Please design the link that spans the index finger's middle bone in a cord-driven hand orthosis. Take the middle joint's axis as datum, x toward the tip; the end joint is at x 32. The finger is 19 mm wide, 10 above the axis and 7 below.

Behind, at x 0, it turns between two fixed eyes with inner faces 25.1 mm apart and room for a lobe 7.2 across. The pins there have 3.6 mm journals and 4.6 mm feet with a 45-degree cone, which must not touch the skin.

Ahead, at x 32, it carries the tip link, whose 6.6 mm lobes are 2 thick and 24.5 apart over their outer faces. Those pins have 2.9 mm shanks and outer heads 5 across by 0.6, to lie flush.

Bend is 85 degrees behind and 75 ahead, shared equally with each neighbour. A cord 5.5 by 1.1 mm runs 14 above the axes at up to 15 N. It is washed daily. 100 a year, each to measure.

With a hinge at both ends, the link needs lobes behind and eyes ahead. The lobes are 6.6 mm across and 2 thick, bored 3.9 for the 3.6 mm journals and countersunk to 5.3 so that the pins' feet lie flush toward the skin. The eyes stand outside the tip link's lobes with a 0.3 mm gap, and recesses take the pin heads.

An arch 6.5 mm long at each end carries the cord and butts against its neighbour when the finger is straight. Between them a round-ended window, 19 mm wide, opens the back and sides and saves mass.

Below the axes the ends are cut back by half of each bend, 42.5 and 37.5 degrees. That alone would leave about 15 mm of band under the finger, but a scallop 1.5 mm deep in each cut, which makes room for the skin's fold, shortens its underside to about 11 mm in the middle.

The link is PA12 printed in nylon powder, which suits one-off lengths and needs no supports in the tunnels. It is built on its side for round pivot holes.

The part in CadQuery (millimetres):

```python
"""Index middle link."""

from math import copysign, cos, radians, sin, tan

import cadquery as cq

WALL = 2
CROWN_FLAT, FLANK = 6, 50               # every arch has a flat top and two sloping flanks
SHOULDER_RADIUS = 5
BELLY_RADIUS, BORE_RADIUS = 7.5, 4      # under the digit, and inside the arches
ROOF, TUNNEL, FLOOR = 1.4, 2.2, 1.6     # heights from the crown down through the cord's tunnel
TUNNEL_WIDTH, TUNNEL_WALL = 8, 1.2
TUNNEL_CORNER = 0.5
CORD_RADIUS, CORD_WRAP = 3, 48          # a tunnel's floor rolls off at each mouth, through half of the sharpest bend
CORD_MOUTH = 0.4                        # and the mouth is rounded all round
EDGE = 0.35                             # chamfer round the arches' ends, the eyes and the pins' heads
MOUTH = 0.3                             # both ends of a bore are rounded for the skin
CREASE, CREASE_LAND = 1.5, 1.8          # each band stays this far from the skin's fold under a bent joint; the stops beside it
END_BEND = 75                           # range of a finger's end joint
EYE_THICK, EYE_BORE, SIDE_GAP = 1.7, 3.1, 0.3
RECESS = 5.6
PIN_HEAD_HIGH = 0.6
CHEEK, CHEEK_BORE, CHEEK_SINK = 6.6, 3.9, 5.3       # the lobe that lies inside an eye

# The section of a digit's links, and the sizes that go with it.
width = 24.5
crown = 17                              # pivot to the flat top
under = 10                              # pivot to the outside of the band under the digit
scoop = 3                               # pivot to the bottom of the windows
arch = 6.5                              # length of an arch at a joint
eye = 9.5                               # across the eyes of its pivots
side = WALL                             # side walls and cheeks

length = 32                             # pivot to pivot of the middle link
bend = 85                               # range of the first pivot


def rounded(corners):
    """A polygon from (x, y, radius) corners."""
    shape = cq.Wire.makePolygon([cq.Vector(x, y, 0) for x, y, _ in corners], close=True)
    for x, y, radius in corners:
        if radius:
            corner = min(shape.Vertices(), key=lambda v: (v.Center() - cq.Vector(x, y, 0)).Length)
            shape = shape.fillet2D(radius, [corner])
    return cq.Sketch().face(shape)


def symmetric(corners):
    """A polygon from the corners of its right half, listed upward."""
    return rounded(corners + [(-x, y, radius) for x, y, radius in reversed(corners)])


def flank_at(depth, wall):
    """Half the width, at a depth under the crown, of what lies a wall's thickness inside the flanks."""
    return CROWN_FLAT / 2 + depth / tan(radians(FLANK)) - wall / sin(radians(FLANK))


def ring_section():
    """The gabled outside of a link."""
    half = width / 2
    shoulder = crown - (half - CROWN_FLAT / 2) * tan(radians(FLANK))
    return symmetric([(half, -under, BELLY_RADIUS), (half, shoulder, SHOULDER_RADIUS), (CROWN_FLAT / 2, crown, 0)])


def bore_section():
    """The room for the digit."""
    half, deck = width / 2 - side, ROOF + TUNNEL + FLOOR
    knee = crown - deck - (half - flank_at(deck, WALL)) * tan(radians(FLANK))
    return symmetric([(half, WALL - under, BELLY_RADIUS - WALL), (half, knee, BORE_RADIUS),
                      (flank_at(deck, WALL), crown - deck, BORE_RADIUS)])


def tunnel(rear, front):
    """The cord's way through an arch. Its floor is a hump, on which the cord of a bent digit meets no edge."""
    floor, half = crown - ROOF - TUNNEL, TUNNEL_WIDTH / 2
    run, past = CORD_RADIUS * sin(radians(CORD_WRAP)), CORD_MOUTH
    knee = crown - ROOF - (half - flank_at(ROOF, TUNNEL_WALL)) * tan(radians(FLANK))
    section = symmetric([(half, floor - FLOOR, 0), (half, knee, 2 * TUNNEL_CORNER),
                         (flank_at(ROOF, TUNNEL_WALL), crown - ROOF, 2 * TUNNEL_CORNER)])
    hump = (
        cq.Workplane("XZ")
        .center((rear + front) / 2, floor - CORD_RADIUS)
        .slot2D(front - rear - 2 * run + 2 * CORD_RADIUS, 2 * CORD_RADIUS)
        .extrude(TUNNEL_WIDTH, both=True)
    )
    return (
        cq.Workplane("YZ", origin=(rear - past, 0, 0))
        .placeSketch(section)
        .extrude(front - rear + 2 * past)
        .cut(hump)
    )


def pivot_planes(x, out=0):
    """Both sides of a pivot, facing outward, by out beyond the link's walls."""
    return [cq.Workplane(cq.Plane((x, sign * (width / 2 + out), 0), (1, 0, 0), (0, sign, 0))) for sign in (1, -1)]


def crease(x, angle):
    """A shallow scallop in the face that runs down from the pivot at x, at an angle toward the fingertip."""
    half_chord = width / 2 - WALL - CREASE_LAND
    radius = (half_chord ** 2 + CREASE ** 2) / (2 * CREASE)
    return (
        cq.Workplane(cq.Plane((x, 0, 0), (0, 1, 0), (sin(radians(angle)), 0, -cos(radians(angle)))))
        .center(0, copysign(radius - CREASE, -angle))
        .circle(radius)
        .extrude(2 * under)
    )


def relief(angle):
    """How far the underside is cut back from a pivot. The arches meet when the digit is straight, these cuts' sides at full bend."""
    return under * tan(radians(angle))


top = crown + 1
side_view = rounded([(0, top, 0), (0, 0, 0), (relief(bend / 2), -under, 0),
                     (length - relief(END_BEND / 2), -under, 0), (length, 0, 0), (length, top, 0)])
outline = cq.Workplane("XZ").placeSketch(side_view).extrude(width, both=True)
bore = cq.Workplane("YZ", origin=(-WALL, 0, 0)).placeSketch(bore_section()).extrude(length + 2 * WALL)
window = (
    cq.Workplane("XZ")
    .center(length / 2, crown)
    .slot2D(2 * (crown + scoop), length - 2 * arch, 90)
    .extrude(width, both=True)
)

part = cq.Workplane("YZ").placeSketch(ring_section()).extrude(length).faces("|X").edges().chamfer(EDGE)
for plane in pivot_planes(length, -side / 2):                       # the eyes' roots
    part = part.union(plane.circle(eye / 2).extrude(side / 2 + SIDE_GAP + EDGE))
part = part.intersect(outline)
part = part.cut(crease(0, bend / 2)).cut(crease(length, -END_BEND / 2)).cut(bore)

# both mouths of the bore
half, deck = width / 2 - side, ROOF + TUNNEL + FLOOR
mouths = cq.selectors.BoxSelector(
    (-1, -half - 0.1, WALL - under - 0.1), (length + 1, half + 0.1, crown - deck + 0.1), boundingbox=True
)
part = part.edges("not |X").edges(mouths).fillet(MOUTH)

part = part.cut(window)
part = part.cut(tunnel(0, arch)).cut(tunnel(length - arch, length))

# the tunnels' mouths are the only holes in the arches' ends
cord_mouths = [edge for end in part.faces("|X").vals() for wire in end.innerWires() for edge in wire.Edges()]
part = part.newObject(cord_mouths).fillet(CORD_MOUTH)

for plane in pivot_planes(length, -2 * side):                       # room for the next link's cheeks
    part = part.cut(plane.circle(CHEEK / 2 + SIDE_GAP).extrude(2 * side + SIDE_GAP))
for plane in pivot_planes(length, SIDE_GAP):
    part = part.union(plane.circle(eye / 2).extrude(EYE_THICK).edges("%CIRCLE").chamfer(EDGE))
for plane in pivot_planes(length, SIDE_GAP + EYE_THICK):
    part = part.copyWorkplane(plane).cboreHole(EYE_BORE, RECESS, PIN_HEAD_HIGH, EYE_THICK)

for plane in pivot_planes(0):
    part = part.union(plane.circle(CHEEK / 2).extrude(-side))
for plane in pivot_planes(0, -side):
    part = part.copyWorkplane(plane.workplane(invert=True)).cskHole(CHEEK_BORE, CHEEK_SINK, 90, side)

result = part
```
